Sample is sheared between a rotor at 22,000 rpm and this fixed part, which closes the lower end of a mixing probe. Heights run from the end face of the probe's tube, which is 18 mm outside with an M12 × 1 left-hand thread 7.5 mm deep. The rotor is 14.4 mm across and lies from 2.4 to 12.9 mm below that face, with its teeth in the lowest 4 mm. It draws liquid from below and throws it outward, and should not strike a beaker's floor. A plastic bush guides the shaft: its 7.04 mm body is pressed in from above, and its 8.4 mm flange, 1.5 mm thick with flats 6.25 mm apart, must not turn. The flange's top lies 6.5 mm above the face, the bush's lower end 1.8 mm below it. Autoclaving at 121 °C is routine; 3,000 a year are needed.

The gap to the rotor does the work, so chamber, bush seat and thread must share one axis. Turning does that, in 316 for the sample and the autoclave.

The chamber is 15 mm across, which leaves 0.3 mm round the rotor, and the wall is 1.5 mm. The body reaches 13.5 mm below the tube, so the rotor sits 0.6 mm inside and the stator meets the glass first.

Eight slots, 2 mm wide and 6 mm high, let the liquid out. They span 7.5 to 13.5 mm, so the whole height of the teeth faces them, and they are open at the end, where a cutter can enter.

The stud is 6.5 mm long, shorter than the tube's thread, with a relief at its root, so the faces close. The bush sits in a 7 mm bore. A slot across the stud's top, 6.35 mm wide and 1.5 mm deep, holds the flange's flats and keeps the bush from turning.

The model, in FreeCAD:

```python
"""Large stator."""

import FreeCAD as App
import Part
from FreeCAD import Vector

LARGE = {"d": 18, "thread": 12, "chamber": 15, "slots": 8}
STATOR_PITCH = 1
STATOR_STUD = 6.5
STATOR_RELIEF = 1.5
STATOR_L, CHAMBER_L, STATOR_SLOT, STATOR_SLOT_L = 13.5, 12, 2, 6
BUSH_SEAT = 7
BUSH_FLANGE_T = 1.5
KEY_SLOT = 6.35
BUSH_Z = STATOR_STUD - BUSH_FLANGE_T


def root(thread, pitch):
    """Diameter of a thread's relief and of its chamfer's small end."""
    return thread - 1.4 * pitch


size = LARGE

neck = root(size["thread"], STATOR_PITCH)
chamfer = (size["thread"] - neck) / 2

stator = Part.makeCylinder(size["d"] / 2, STATOR_L, Vector(0, 0, -STATOR_L))
stator = stator.multiFuse([
    Part.makeCylinder(neck / 2, STATOR_RELIEF),
    Part.makeCylinder(size["thread"] / 2, STATOR_STUD - STATOR_RELIEF - chamfer, Vector(0, 0, STATOR_RELIEF)),
    Part.makeCone(size["thread"] / 2, neck / 2, chamfer, Vector(0, 0, STATOR_STUD - chamfer)),
]).removeSplitter()

bore = Part.makeCylinder(BUSH_SEAT / 2, STATOR_L + STATOR_STUD + 2, Vector(0, 0, -STATOR_L - 1))
key_slot = Part.makeBox(size["d"], KEY_SLOT, BUSH_FLANGE_T, Vector(-size["d"] / 2, -KEY_SLOT / 2, BUSH_Z))
chamber = Part.makeCylinder(size["chamber"] / 2, CHAMBER_L, Vector(0, 0, -STATOR_L))
stator = stator.cut(bore).cut(key_slot).cut(chamber)

slot = Part.makeBox(size["d"] / 2, STATOR_SLOT, STATOR_SLOT_L, Vector(size["d"] / 4, -STATOR_SLOT / 2, -STATOR_L))
for i in range(size["slots"]):
    stator = stator.cut(slot.rotated(Vector(0, 0, 0), Vector(0, 0, 1), i * 360 / size["slots"]))

result = stator.removeSplitter()
Part.show(result)
```
